This nut tightens a servo motor's cable gland by hand or with a spanner, on a plastic spigot with an M10 x 0.75 thread 4.6 mm long. Measured from the inner end of that thread, where the nut's open end stands when it is tight, it has to enclose a 9.1 mm rubber sleeve from 4.6 to 6.9 mm and a split gripping ring from 6.9 to 9.7 mm, 9 mm across with a 20 degree cone on its outer end, which the nut must close by 0.25 mm in radius onto a 6.5 mm cable. One of each motor's two glands has its axis only 6.8 mm above a flat metal face, the place reaches about 90 °C, and 120,000 are needed a year.

The nut turns 6.8 mm above a metal face, which sets its size. The body is 12.6 mm across with six grip ribs 0.35 mm high at their middle. The ribs are flat on top and their shoulders stand a little further out, so it reaches 6.7 mm from its axis and just clears, by 0.1 mm.

It is moulded in PA6 V0, which is tough under a small thread. The thread is tapped afterwards. The moulding then has a plain bore that only narrows toward the cable's end, and its core pulls straight out. I tap 6 mm deep, 1.4 mm more than the spigot's thread, so the nut never runs out of thread before it is tight.

From 7.3 mm the bore closes at 20 degrees to a 7.2 mm mouth. The cone shuts the gripping ring and pushes it on the sleeve, and the cable passes freely. The last 2.2 mm outside is a hexagon of 11 mm for a spanner. The whole nut is 10.5 mm long.

The model, in FreeCAD:

```python
"""Gland nut."""

from math import radians, degrees, tan, atan2, acos, hypot, cos, sin

import FreeCAD as App
import Part
from FreeCAD import Vector

DRAFT = 1
GLAND_THREAD = 10
GLAND_PITCH = 0.75
GLAND_THREAD_L = 4.6
NUT_D, NUT_L, NUT_AF, NUT_HEX_L, NUT_RIB = 12.6, 10.5, 11, 2.2, (3, 0.35)
NUT_THREAD_L, NUT_CORE_D, NUT_MOUTH = GLAND_THREAD_L + 1.4, GLAND_THREAD - GLAND_PITCH, 7.2
CONE_Z = 7.3
CONE_ANGLE = 20
RIB_ROUND = 0.7
ORIGIN = Vector(0, 0, 0)
Z = Vector(0, 0, 1)


def slope(length, angle):
    return length * tan(radians(angle))


def half_section(points):
    """Half of a round piece's section, from (radius, z) corners."""
    corners = [Vector(r, 0, z) for r, z in points]
    return Part.Face(Part.makePolygon(corners + corners[:1]))


CONE_R = NUT_CORE_D / 2 - 0.04


def ribbed_body():
    """Round body with six ribs, drafted over the nut's full length."""
    inset = slope(NUT_L, DRAFT)
    radius = NUT_D / 2
    rib_x = radius + NUT_RIB[1]
    round_x, round_y = rib_x - RIB_ROUND, NUT_RIB[0] / 2 - RIB_ROUND

    # Inner corner where a rib's rounding meets the round body
    reach = hypot(round_x, round_y)
    turn = acos((radius**2 + reach**2 - RIB_ROUND**2) / (2 * radius * reach))
    corner = atan2(round_y, round_x) + turn
    corner_x, corner_y = radius * cos(corner), radius * sin(corner)
    round_end = degrees(atan2(corner_y - round_y, corner_x - round_x))
    body_start = degrees(corner)

    # Centre x, y, radius at the bottom and at the top, start and end angle
    arcs = [
        (corner_x, -corner_y, 0, inset, 180 - round_end, 180 - body_start),
        (round_x, -round_y, RIB_ROUND, RIB_ROUND - inset, -round_end, 0),
        (round_x, round_y, RIB_ROUND, RIB_ROUND - inset, 0, round_end),
        (corner_x, corner_y, 0, inset, 180 + body_start, 180 + round_end),
        (0, 0, radius, radius - inset, body_start, 60 - body_start),
    ]

    a, b = Vector(rib_x, -round_y, 0), Vector(rib_x, round_y, 0)
    c, d = Vector(rib_x - inset, round_y, NUT_L), Vector(rib_x - inset, -round_y, NUT_L)
    walls = [Part.Face(Part.makePolygon([a, b, c, d, a]))]
    bottom = [Part.makeLine(a, b)]
    top = [Part.makeLine(d, c)]
    for x, y, r_bottom, r_top, start, end in arcs:
        low, high = Vector(x, y, 0), Vector(x, y, NUT_L)
        out = Vector(cos(radians(start)), sin(radians(start)), 0)
        side = Part.makeLine(low + out * r_bottom, high + out * r_top)
        walls.append(side.revolve(low, Z, end - start))
        if r_bottom > 0:
            bottom.append(Part.makeCircle(r_bottom, low, Z, start, end))
        top.append(Part.makeCircle(r_top, high, Z, start, end))

    def around(shapes):
        return [s.rotated(ORIGIN, Z, 30 + 60 * i) for i in range(6) for s in shapes]

    faces = []
    for wall in around(walls):
        faces.extend(wall.Faces)
    for edges in (bottom, top):
        faces.append(Part.Face(Part.Wire(Part.sortEdges(around(edges))[0])))
    return Part.makeSolid(Part.makeShell(faces))


def gland_nut_moulding():
    ribbed = NUT_L - NUT_HEX_L
    nut = ribbed_body()

    # Hexagon flats above the ribs
    over = NUT_L + 1
    flat = half_section([
        (NUT_AF / 2, ribbed),
        (NUT_D, ribbed),
        (NUT_D, over),
        (NUT_AF / 2 - slope(over - ribbed, DRAFT), over),
    ])
    flat.translate(Vector(0, -3.5, 0))
    flat = flat.extrude(Vector(0, 7, 0))
    for i in range(6):
        nut = nut.cut(flat.rotated(ORIGIN, Z, 30 + 60 * i))

    core, mouth = NUT_CORE_D / 2, NUT_MOUTH / 2
    cone_end = CONE_Z + (CONE_R - mouth) / tan(radians(CONE_ANGLE))
    bore = half_section([
        (0, 0),
        (GLAND_THREAD / 2 + 0.1, 0),
        (core + 0.04, 0.45),
        (CONE_R, CONE_Z),
        (mouth, cone_end),
        (mouth, NUT_L),
        (0, NUT_L),
    ]).revolve(ORIGIN, Z, 360)
    return nut.cut(bore)


nut = gland_nut_moulding()
# Tapped instead of being formed on an unscrewing core
nut = nut.cut(Part.makeCylinder(GLAND_THREAD / 2, NUT_THREAD_L))

result = nut
Part.show(result)
```
